Under each side of the drone a level beam hangs from a leg and carries two ball dispensers. The drone also lands on it, through the dispensers' feet.

Measure from the middle. The leg's coupling grips the beam over the central 84 mm in a 40.3 mm bore, with level M5 cross bolts at ±33 mm. Each dispenser hangs on two rings, 12 mm wide with a 40.2 mm bore, at ±194 and ±252 mm, also with level M5 cross bolts. A 2 g landing pushes up with 303 N at each dispenser's middle, ±223 mm. Servo leads with plugs up to 12 mm enter from below at ±211 mm; an arming button's lead enters from below at the middle, and all leave upward there. Standard end plugs reach 13 mm in. Outdoors, near fire water. 200 a year.

The bores call for 40 mm tube, and the leads want to run inside it. I use drawn 6061-T6 with a 2 mm wall, sawn to 546 mm. That leaves 15 mm beyond the outer rings, so the end plugs stop short of the last bolts.

The middle is the weak place, since a 20 mm cable port on top faces a 14 mm one below, just where bending is greatest. Even without help from the coupling, a landing gives 303 × 0.223 = 68 N m there, over about 1,030 mm³, or 66 MPa against a yield of 240.

The bolts lie level, so their 5.2 mm holes sit at half height, where upright bending hardly stresses the wall. The servo leads enter through 14 mm holes between each pair of rings. All holes are drilled in one jig and deburred by hand, because cables pass over their edges, and the tube is then anodised.

CAD program (CadQuery, mm):

```python
"""Beam."""

import cadquery as cq

CLUSTER_Y = 223  # middle of a beam to each dispenser
TUBE_D = 40
COUPLING_BOLT_Y = 33
BEAM_L = 546
BEAM_WALL, BEAM_PORT, BEAM_BOLT_HOLE = 2, 20, 5.2
RING_Y = 29
LEAD_Y, LEAD_HOLE = 12, 14  # where the servo's lead rises, and its hole in the beam

RING_PLACES = [side * y for y in (CLUSTER_Y - RING_Y, CLUSTER_Y + RING_Y) for side in (1, -1)]
BEAM_BOLTS = [COUPLING_BOLT_Y, -COUPLING_BOLT_Y, *RING_PLACES]
BEAM_LEADS = [side * (CLUSTER_Y - LEAD_Y) for side in (1, -1)]

bolt_holes = (
    cq.Workplane("YZ")
    .pushPoints([(y, 0) for y in BEAM_BOLTS])
    .circle(BEAM_BOLT_HOLE / 2)
    .extrude(30, both=True)
)
port = cq.Workplane("XY").circle(BEAM_PORT / 2).extrude(30)
lead_holes = (
    cq.Workplane("XY")
    .pushPoints([(0, y) for y in (0, *BEAM_LEADS)])
    .circle(LEAD_HOLE / 2)
    .extrude(-30)
)

beam = (
    cq.Workplane("XZ")
    .circle(TUBE_D / 2)
    .circle(TUBE_D / 2 - BEAM_WALL)
    .extrude(BEAM_L / 2, both=True)
    .cut(bolt_holes)
    .cut(port)
    .cut(lead_holes)
)

result = beam
```
